This half closes a toy bead launcher from the right; its left half meets it at z 0 and has screw threads at (−30.5, 23.3), (−14, −10) and (23.2, 2.3). All sizes run from the gun's tilt axis, x forward, y up. It helps to hold a motor, 20.1 long in x and 15.1 high, lying across at (−1.5, −4.6) and ending at z 15.9, with terminals 6.6 mm either side of a 6.1 mm bearing boss that stands out to z 17.4. An air cylinder, 14.1 across, lies at y 13.7 from x −35.3 to −17.2, with a 4 × 3 × 1.2 key on its right rear. Its piston, 11.6 across, is drawn out behind it. The barrel, 9 across, lies at y 11, its rear end in a feed piece: a block 11.4 wide, from y 5.3 to 15.1 and x −5.6 to 6, with a round socket, 11.3 across, on to x 15. A 2 mm gear pin at (−20, 0.8) ends at z 5.6. At x −46.7 a 6 mm spring guide with lugs 9 across pushes back with 7 N, three times a second. The gun's shell lies at z 19.3, with a screw boss down to z 15.4 at (−38.5, 8). Wet beads pass above. Make 100,000 a year.

Many pieces have to line up on two parallel axes, so I let one moulding set them all. It is ABS with walls of 1.2 to 1.3 mm, and 1.6 mm round the motor's end, parted in the launcher's middle plane, and its ribs and front wall carry half-round seats for cylinder, piston, feed piece and barrel.

The main body is 10.4 mm deep. Only the motor needs more, so a pocket of its own shape bulges out to z 17.1, with two 3 mm holes for the terminals and a 6.2 mm one for the bearing boss. A small fork beside it grips the motor's leads.

A slot takes the cylinder's key and keeps its spout in line. The gear pin is pressed into a boss that starts at z 2.4, which leaves 3.2 mm of grip in a 1.98 mm hole.

At the back, the wall has a slot for the guide's lugs. They go in flat, turn a quarter and bear on the inside of the wall, which then holds the spring's 7 N. A boss outside takes the shell's screw and hangs the launcher in the gun.

CAD program (CadQuery, mm):

```python
"""Right casing. The launcher is built up in the left half, where its springs have their seats."""

import math
import cadquery as cq

WALL = 1.2
HIDDEN_DRAFT = math.tan(math.radians(0.7))
SHUT_OFF = math.tan(math.radians(3))  # the edges of windows, where the mould's halves shut on each other
CORNER_R, ROOT_R = WALL / 2, WALL / 4  # inside corners between walls; the roots of ribs and bosses
PLAY = 0.2  # running clearance of moulded fits
SCREW_D = 2.3
PILOT_D = 1.8
CLEAR_D = 2.5
BOSS_D = 2 * SCREW_D
PIN_HOLE_D = 1.98
MOTOR_D, MOTOR_FLATS, MOTOR_L = 20.1, 15.1, 25
MOTOR_CAP = 5
MOTOR_BOSS_D = 6.1
MOTOR_TAB_X = 6.6
BORE_Y = 11  # the barrel's axis above the pitch axis
LAUNCHER_SCREW, LAUNCHER_SEAT = (-38.5, 8), 16.6
BARREL = (9, 7.5, 10, 77)  # outside, bore, from, to
CASING_HALF = 10.4
CASING_WALL = 1.2
CASING_FLOOR = CASING_HALF - 1.3  # the motor's face lies on the left one
CASING_BACK, CASING_FRONT = -48.9, 24.5
CASING_FOOT = [(CASING_BACK, 6.3), (-43.5, 4.3), (-35.5, 2.6), (-33.5, 2.4), (-28, -7.1), (-22.5, -10.1), (-17.5, -10.3), (-15.2, -13), (-8.7, -13.7), (6.5, -13.7), (9.9, -8.2), (10.7, 3.2)]
CASING_TOP = [(CASING_FRONT, 15.2), (-2.5, 15.2), (-11.5, 22), (-33.2, 22), (-33.5, 19.7), (-47.4, 19.7), (CASING_BACK, 18.9)]
CASING_LUGS = [(20.6, 3.2), (20.8, 0.9), (23.2, -0.3), (25.7, 1.1), (25.7, 5), (CASING_FRONT, 6)], [(-27.8, 22), (-27.9, 24.6), (-29.2, 25.9), (-31.8, 25.9), (-33.1, 24.6)]
CASING = CASING_FOOT + CASING_LUGS[0] + CASING_TOP[:3] + CASING_LUGS[1] + CASING_TOP[3:]
CASING_SCREWS = [(-30.5, 23.3), (-14, -10), (23.2, 2.3)]
SECTOR_HALF = 2.2
SECTOR_PIN_L, SECTOR_PIN_END = 24, 18.4
SECTOR_AT = (-20, 0.8)
GUN_MOTOR_AT = (-1.5, -4.6)
LEAD_CLIP = (-14.2, -2.5, 16.2, 19)  # the fork that grips the motor's leads: x, y, floor, top
AIR_Y = 13.7  # the cylinder's axis; the rack runs under the cylinder, which leaves the gun's middle to the hopper
CYLINDER_X = (-35.3, -17.2)  # from, to
CYLINDER_D = 14.1
CYLINDER_KEY = (4, 3, 1.2)  # long, wide, high
CYLINDER_RIBS_X, HEAD_RIB_T = (-32.4, -22), 2.2
PISTON_D = 11.6
PISTON_FLAT = 18.2
RACK_BACK = 6.55
GUIDE_X = -46.7
GUIDE_SIZE = (6, 4.4, 12)  # hub, stem, length
GUIDE_LUGS = (9, 2.4)  # across both, wide: a bayonet in the casing's back
NOZZLE_D = 7.7
STIRRER = (3.1, 1.2, 20.5)  # long, thick, top: a fin on the nozzle that stirs the beads at every shot
TAPPET_BAR = (10.2, 13.4)  # from, to
TAPPET_FIN = (-19.2, -16.2, 5.4)  # back, face, foot
FEED_X = (-5.6, 6)  # from, to
FEED_HALF = 5.7
FEED_TOP = 15.1
FEED_SOCKET_X = (4.2, 15)  # from, to
THROAT_X = 0.25


def inset(outline, by):
    """An outline with its edges moved inward."""
    edges = list(zip(outline, [*outline[1:], outline[0]]))
    turn = math.copysign(1, sum(a[0] * b[1] - b[0] * a[1] for a, b in edges))
    lines = []
    for a, b in edges:
        nx, ny = turn * (a[1] - b[1]) / math.dist(a, b), turn * (b[0] - a[0]) / math.dist(a, b)
        lines.append((nx, ny, nx * a[0] + ny * a[1] + by))
    return [((c * e - b * f) / (a * e - b * d), (a * f - c * d) / (a * e - b * d))
            for (a, b, c), (d, e, f) in zip([lines[-1], *lines[:-1]], lines)]


def facet(corners):
    return cq.Face.makeFromWires(cq.Wire.makePolygon([cq.Vector(*corner) for corner in corners], close=True))


def faceted(*rings):
    """A loft with flat facets through rings of corners."""
    faces = [facet(rings[0]), facet(rings[-1])]
    for low, high in zip(rings, rings[1:]):
        faces += [facet([low[k - 1], low[k], high[k], high[k - 1]]) for k in range(len(low))]
    return cq.Solid.makeSolid(cq.Shell.makeShell(faces)).fix()


def pad(outline, *levels):
    """An outline extruded along z with bevels: each level is (z, inset)."""
    return faceted(*[[(x, y, z) for x, y in inset(outline, by)] for z, by in levels])


def wall(outline, root, tip):
    """An outline extruded from root to tip, with draft."""
    return pad(outline, (root, 0), (tip, abs(tip - root) * HIDDEN_DRAFT))


def opening(outline, seam, head):
    """A window in a moulding, to this outline at its head. Its edges lean outward to the seam."""
    return pad(outline, (seam, -abs(head - seam) * SHUT_OFF), (head, 0))


def creases(shape, hollow=True, least=50):
    """The edges at which a shape's faces turn by more than so many degrees: its inside corners, or its outside ones."""
    found = []
    for edge in shape.Edges():
        spot = edge.positionAt(0.5)
        normals = [face.normalAt(spot) for face in edge.ancestors(shape, "Face").Faces()]
        if len(normals) != 2:
            continue
        one, other = normals
        # a step across the corner stays in the material only at an inside corner
        if math.degrees(one.getAngle(other)) > least and shape.isInside(spot + (one - other) * 0.01) == hollow:
            found.append(edge)
    return found


def cored(room):
    """The room inside a half shell that is open downward, with its corners rounded."""
    return room.fillet(CORNER_R, [edge for edge in creases(room, hollow=False, least=35) if edge.Center().z > 0.1])


def at(solid, spot):
    return solid.translate(cq.Vector(*spot, 0))


def rect(x0, x1, y0, y1):
    return [(x0, y0), (x1, y0), (x1, y1), (x0, y1)]


def turned(*profile):
    """A profile of (radius, z) revolved about z."""
    return cq.Workplane("XZ").polyline(profile).close().revolve(360, (0, 0), (0, 1)).val()


def rod(d, z0, z1):
    return turned((0, z0), (d / 2, z0), (d / 2, z1), (0, z1))


def post(d, root, tip):
    """A boss or core pin, d across at its tip, with draft."""
    return turned((0, root), (d / 2 + abs(tip - root) * HIDDEN_DRAFT, root), (d / 2, tip), (0, tip))


def pilot(mouth, floor, d=PILOT_D):
    """The hole for a tapping screw, with its lead-in."""
    lead = mouth + math.copysign(0.3, floor - mouth)
    taper = abs(floor - mouth) * HIDDEN_DRAFT / 2
    return turned((0, mouth), (d / 2 + 0.3, mouth), (d / 2 + taper, lead), (d / 2 - taper, floor), (0, floor))


def motor_outline(grow, z):
    """The motor's round with two flats, at its place and this height."""
    r, flat = MOTOR_D / 2 + grow, MOTOR_FLATS / 2 + grow
    x = math.sqrt(r ** 2 - flat ** 2)
    return (
        cq.Workplane("XY", origin=(*GUN_MOTOR_AT, z))
        .moveTo(-x, -flat)
        .lineTo(x, -flat)
        .threePointArc((r, 0), (x, flat))
        .lineTo(-x, flat)
        .threePointArc((-r, 0), (-x, -flat))
        .close()
    )


def along_barrel(solid, y=BORE_Y):
    """Lays a solid's z along the barrel."""
    return solid.rotate(cq.Vector(0, 0, 0), cq.Vector(0, 1, 0), 90).translate(cq.Vector(0, y, 0))


def casing_skin():
    skin = cq.Workplane(obj=wall(CASING, 0, CASING_HALF))
    skin = skin.newObject(creases(skin.val())).fillet(CORNER_R)
    x, y, floor, top = LEAD_CLIP
    return (
        skin
        .union(motor_outline(1.3, CASING_HALF).extrude(MOTOR_L - CASING_FLOOR - CASING_HALF + WALL, taper=0.7))
        .union(wall(rect(x - 0.7, x + 0.7, y - 2, y + 2), CASING_HALF, top))
        .cut(pad(rect(x - 1, x + 1, y - 0.45, y + 0.45), (floor, 0), (top - 0.4, 0), (top, -0.3)))
        .union(at(post(BOSS_D, CASING_HALF, LAUNCHER_SEAT - WALL), LAUNCHER_SCREW))
        .cut(at(pilot(LAUNCHER_SEAT - WALL, CASING_HALF - 0.3), LAUNCHER_SCREW))
    )


def cradle(d, back, front, y=BORE_Y):
    """A half-round seat along the barrel, its ends drafted."""
    return along_barrel(rod(d, back - 1, front + 1), y).intersect(wall(rect(back - 0.04, front + 0.04, -10, 30), -1, d / 2 + 1))


def motor_seat(grow, mouth, floor):
    return motor_outline(grow, mouth).extrude(floor - mouth, taper=0.7).val()


def casing_bores():
    """For the barrel and for the spring's guide."""
    return [along_barrel(rod(BARREL[0] + PLAY, 20, CASING_FRONT + 1)), along_barrel(rod(GUIDE_SIZE[0] + PLAY, CASING_BACK - 1, GUIDE_X), AIR_Y)]


def casing_windows():
    """For the cylinder's end, the hopper, the rack and the guide's lugs."""
    (back, head), lug = CYLINDER_X, GUIDE_LUGS[1] / 2 + 0.15
    return [opening(rect(back - 1.1, CASING_TOP[4][0], PISTON_FLAT, 21), 0, 5.4),
            opening(rect(head + HEAD_RIB_T + 1.3, 26, FEED_TOP - WALL - 0.15, 23), 0, FEED_HALF + 0.4),
            opening(rect(GUIDE_X, back + 2, 0, RACK_BACK + 0.5), 0, SECTOR_HALF + 0.3),
            opening(rect(CASING_BACK - 1, GUIDE_X, AIR_Y - lug, AIR_Y + lug), 0, GUIDE_LUGS[0] / 2 + PLAY)]


floor, root, (back, head) = CASING_FLOOR, CASING_FLOOR + 0.5, CYLINDER_X
low, foot = TAPPET_BAR[0], TAPPET_FIN[2]

skin = casing_skin()
casing = skin.cut(cored(wall(inset(CASING_FOOT + [(CASING_FRONT, CASING_FOOT[-1][1])] + CASING_TOP, CASING_WALL), 0, floor)))

ribs = [wall(rect(x0, x1, y0, 21.5), root, 0) for x0, x1, y0 in ((CYLINDER_RIBS_X[0] - 0.7, CYLINDER_RIBS_X[0] + 0.7, low - 0.6),
                                                                 (CYLINDER_RIBS_X[1] - 0.7, CYLINDER_RIBS_X[1] + 0.7, foot),
                                                                 (head - 0.1, head + HEAD_RIB_T, foot), (FEED_X[1], FEED_X[1] + 1.45, 3.6))]
ribs += [wall(rect(CASING_BACK + 0.5, x, y - 0.7, y + 0.7), root, 2) for x, y in ((back + 0.1, AIR_Y), (back - 1.8, AIR_Y - 4.4))]  # the piston's rails
ribs += [at(post(BOSS_D, root, SECTOR_HALF + PLAY), SECTOR_AT), wall(rect(FEED_X[0] - 1.45, FEED_X[0], 3.6, 7), root, 0),
         wall(rect(THROAT_X - 0.7, THROAT_X + 0.7, 3.6, 15), root, FEED_HALF + 0.1)]
fittings = [at(post(BOSS_D + 0.2, root, 0), spot) for spot in CASING_SCREWS[1:]]

# ribs and the sector's boss, with a radius at their roots
casing = casing.union(skin.intersect(cq.Compound.makeCompound(ribs)))
roots = [edge for edge in creases(casing.val()) if edge.Center().z < floor + 0.1]
casing = casing.newObject(roots).fillet(ROOT_R)
casing = casing.union(skin.intersect(cq.Compound.makeCompound(fittings)))

seats = [cradle(CYLINDER_D + 0.06, back - 0.1, head + 0.05, AIR_Y),
         cradle(PISTON_D + 0.3, CASING_BACK + CASING_WALL + 0.2, back + 0.5, AIR_Y).intersect(cq.Solid.makeBox(50, PISTON_FLAT, floor, cq.Vector(-50, 0, 0))),
         along_barrel(rod(NOZZLE_D + 0.6, head - 1, FEED_X[0] + 1)), along_barrel(rod(2 * FEED_HALF, FEED_X[0] + 1, FEED_SOCKET_X[1])), *casing_bores(), *casing_windows(),
         wall(rect(head - 0.5, head + 4, BORE_Y, STIRRER[2] + 0.3), 0, STIRRER[1] / 2 + 0.3), wall(rect(head - 6, head + 4, 4.5, RACK_BACK + 1.5), 0, SECTOR_HALF + 0.3),
         at(rod(MOTOR_BOSS_D + 0.1, 0, 20), GUN_MOTOR_AT)]
end, (long, wide, tall) = MOTOR_L - floor + 0.05, CYLINDER_KEY
seats += [motor_seat(0.2, 0, end - MOTOR_CAP), motor_seat(-0.35, end - MOTOR_CAP, end),
          wall(rect(back - 0.1, back + long + 0.2, AIR_Y - wide / 2 - 0.15, AIR_Y + wide / 2 + 0.15), 0, CYLINDER_D / 2 + tall + 0.2)]
seats += [at(rod(3, 0, 20), (GUN_MOTOR_AT[0] + way * MOTOR_TAB_X, GUN_MOTOR_AT[1])) for way in (1, -1)]
seats += [at(rod(PIN_HOLE_D, 0, SECTOR_PIN_L - SECTOR_PIN_END), SECTOR_AT)] + [at(post(CLEAR_D - 0.1, 0, CASING_HALF), spot) for spot in CASING_SCREWS]

result = cq.Workplane(obj=casing.val().cut(*seats)).clean()
```
